A hand-screwed slide raises and lowers a welding head. This piece closes it at top and bottom and holds its rods and its screw. Datum: the screw's axis on the inner face; x across, y away from the base.

- Base plate: 100 wide and 12 thick, back at y -27; its end butts against the inner face and has M6 threads at x ±22, y -21.
- Two 16 mm rods at x ±35, y 0 reach 8 mm past that face and must be held endways.
- The screw's bush is 14 outside, with a 20 mm flange on the inner face.
- Sheet covers, 100 apart, close the sides from y -27 to 11.
- A handwheel turns 16 mm outside the inner face. Its hub is 26 across; its rim, 66 across, starts 46 mm outside that face, so screw heads may stand proud beside the hub.
- Loads: 300 N along the screw, 250 N sideways from each rod.
- The same piece should serve both ends. 800 a year.

Symmetry about the screw lets one piece serve top and bottom. It is a plate of 100 x 38 x 15, milled from flat 6061 bar, which fills the space between the covers and stays 1 mm clear of the handwheel.

The rod seats are blind, 8 mm deep, so the 7 mm floors trap the rods endways and they need no screws. Each rod's 250 N on 16 x 8 mm is only 2 MPa. The seats leave 3 mm of wall towards the front. Between them a 14 mm bore goes right through for the screw's bush.

Two 6.6 mm holes take the screws into the base. The head's 300 N acts 27 mm from the plate's back edge and the screws 6 mm from it, so they share 1350 N, which two M6 screws hold easily. All bores are made from one side. They are masked when the piece is painted, so the fits stay true.

The part in CadQuery (millimetres):

```python
"""Slide end. About the screw, with z outward."""

import cadquery as cq

CLEAR = {3: 3.4, 4: 4.5, 5: 5.5, 6: 6.6, 8: 9, 10: 11, 12: 13}
SCREW_BUSH_D = 14
SLIDE_W = 100
SLIDE_BASE_T = 12
SLIDE_END_T = 15
SLIDE_DEPTH = 38
SLIDE_AXIS = 27
SLIDE_RODS, SLIDE_END_BOLTS, SLIDE_ROD_D, SLIDE_ROD_SEAT = (-35, 35), (-22, 22), 16, 8


def drill(points, d, depth):
    return cq.Workplane("XY").pushPoints(points).circle(d / 2).extrude(depth)


end = (
    cq.Workplane("XY")
    .center(0, SLIDE_DEPTH / 2 - SLIDE_AXIS)
    .rect(SLIDE_W, SLIDE_DEPTH)
    .extrude(SLIDE_END_T)
    .edges("|Z")
    .fillet(2)
    .cut(drill([(0, 0)], SCREW_BUSH_D, SLIDE_END_T))
    .cut(drill([(x, 0) for x in SLIDE_RODS], SLIDE_ROD_D, SLIDE_ROD_SEAT))
    .cut(drill([(x, SLIDE_BASE_T / 2 - SLIDE_AXIS) for x in SLIDE_END_BOLTS], CLEAR[6], SLIDE_END_T))
)

result = end
```
